- Job: joins the swivel of a slab-lifting head to the manipulator arm above it. It does not turn.
- Datum: the swivel axis and the plate's lower face.
- Arm above: flat flange, four M10 screws on a 90 mm square, open in the middle and out to one side along +y.
- Swivel housing below: 88 mm round top face, four M8 threads at 36 mm radius, on the diagonals. A bearing sleeve, 50 mm inside and 54.9 mm outside, must be held down in its bore.
- Rotary air union: 44 mm body passing down through the centre; two M5 screws at 27.5 mm radius on the x axis.
- Brake air line: M12 bulkhead union on +y, clear of the 66 mm union flange.
- Load: 244 N m of tilting moment with 1,600 N hanging.
- Outdoors, wet stone dust. 60 a year.

The arm's holes and the housing's screws lie on the same diagonals, 27.6 mm apart, so the load path is short. Tilting about the housing's rim and the hanging load together put about 2.5 kN on the worst screw. Across the screw line, less the countersink and the bulkhead hole, some 68 mm of plate is left: 2,500 x 27.6 / (68 x 10²/6) = 61 MPa. A 10 mm plate of 6061 carries that easily and is light.

The outline is a 120 mm square with 15 mm corners, laser-cut together with the 44.6 mm centre hole and the four 11 mm arm holes. The centre hole is smaller than the bearing sleeve, so the plate itself holds the sleeve down.

The other holes are made in a jig. The four M8 holes are countersunk to 18 mm, because the union's flange and the arm's both have to lie flat over them. The bulkhead hole sits 51 mm out on +y, beyond the union's 33 mm flange radius. Powder coat keeps the weather off.

The model, in CadQuery:

```python
"""Mounting plate."""

import cadquery as cq

PANEL_PLAY = 0.6
BOLT_HOLE = 9
MOUNT_SIDE, MOUNT_T, MOUNT_CORNER, MOUNT_PITCH, MOUNT_HOLE = 120, 10, 15, 90, 11
MOUNT_SINK_D = 18
UNION_D = 44
BULKHEAD_Y = 51
BULKHEAD_D = 12

plate = (
    cq.Workplane("XY")
    .box(MOUNT_SIDE, MOUNT_SIDE, MOUNT_T, centered=(True, True, False))
    .edges("|Z")
    .fillet(MOUNT_CORNER)
    .faces(">Z")
    .workplane(origin=(0, 0, MOUNT_T))
    .pushPoints([(0, 0)])
    .hole(UNION_D + PANEL_PLAY)
    .rarray(MOUNT_PITCH, MOUNT_PITCH, 2, 2)  # four M10 to the manipulator's arm
    .hole(MOUNT_HOLE)
    .polarArray(27.5, 0, 360, 2)
    .hole(5)
    .pushPoints([(0, BULKHEAD_Y)])
    .hole(BULKHEAD_D)
    .polarArray(36, 45, 360, 4)
    .cskHole(BOLT_HOLE, MOUNT_SINK_D, 90)
)

result = plate
```
